Three a year: the floor of a rover's body, closing a 390 x 250 mm frame from below and carrying the heavy electronics. Origin at the frame's centre, x to the rear, y to the right, in mm.

The side rails take M4 screws anywhere along y = ±115. On the floor stand:
- two motor boards, centred at (-90, ±50), fixing holes at ±51.5 and ±25.5 from their centres, undersides at least 6 mm up
- a converter with M3 threads in its base at (77, -81) and (157, -81)
- an inertial unit with M3 threads at (-13, 0) and (13, 0)
- a battery holder with M4 screws put in from above at (92, 10) and (168, 10)

Together they weigh about 1.1 kg; allow 3 g, so 32 N. Rocks pass underneath, so keep the underside shallow.

A flat plate is the shallowest floor, so there are no flanges: 1.5 mm 5052 sheet, laser-cut to 390 × 250 mm with 3 mm corners and anodised black. Over the 230 mm between the screw lines, 32 N bends it by about 1 mm if the full length shares the load (32 × 230³ / (48 × 70,000 × 110)).

Six 4.5 mm holes, at x = -150, 0 and 150 on each side, hold it to the rails.

The other holes follow the way each unit is fixed. The boards need threads from above and a gap below, so eight 4.2 mm holes take pressed-in standoffs. The battery holder's screws also come from above, and 1.5 mm of sheet is too thin for an M4 thread; two 5.4 mm holes take press-in nuts. Converter and inertial unit have their own threads, so 3.4 mm clearance holes let screws in from below.

CAD program (CadQuery, mm):

```python
"""Floor."""

import cadquery as cq

PROFILE = 20
FRAME_L = 390
FRAME_W = 250
RAIL_Y = (FRAME_W - PROFILE) / 2
SHEET = 1.5
CLEAR = {2.5: 2.9, 3: 3.4, 4: 4.5, 5: 5.5}  # clearance holes
PANEL_R = 3
STANDOFF_D = 4.2
CLINCH_HOLE = {3: 4.2, 4: 5.4}
FLOOR_SCREWS = [(x, s * RAIL_Y) for s in (-1, 1) for x in (-150, 0, 150)]
CONVERTER_AT = (117, -86)
CONVERTER_SCREWS = [(-40, 5), (40, 5)]
IMU_AT = (0, 0)
IMU_SCREWS = [(-13, 0), (13, 0)]
BATTERY_AT = (130, 10)
CRADLE_SCREW_X = 38
MOTOR_BOARDS_AT = [(-90, -50), (-90, 50)]
MOTOR_BOARD_HOLES = [(x, y) for x in (-51.5, 51.5) for y in (-25.5, 25.5)]


def shifted(points, by):
    return [(x + by[0], y + by[1]) for x, y in points]


def plate(length, width, thickness, holes, radius=PANEL_R):
    """A rounded rectangle with groups of holes: (diameter, points)."""
    body = (
        cq.Workplane("XY")
        .rect(length, width)
        .extrude(thickness)
        .edges("|Z")
        .fillet(radius)
    )
    for d, points in holes:
        cutter = cq.Workplane("XY").pushPoints(points).circle(d / 2).extrude(thickness)
        body = body.cut(cutter)
    return body


FLOOR_STANDOFFS = [p for at in MOTOR_BOARDS_AT for p in shifted(MOTOR_BOARD_HOLES, at)]
FLOOR_UNIT_SCREWS = shifted(CONVERTER_SCREWS, CONVERTER_AT) + shifted(IMU_SCREWS, IMU_AT)
CRADLE_SCREWS = [(-CRADLE_SCREW_X, 0), (CRADLE_SCREW_X, 0)]

result = plate(
    FRAME_L,
    FRAME_W,
    SHEET,
    [
        (CLEAR[4], FLOOR_SCREWS),
        (STANDOFF_D, FLOOR_STANDOFFS),
        (CLEAR[3], FLOOR_UNIT_SCREWS),
        (CLINCH_HOLE[4], shifted(CRADLE_SCREWS, BATTERY_AT)),
    ],
)
```
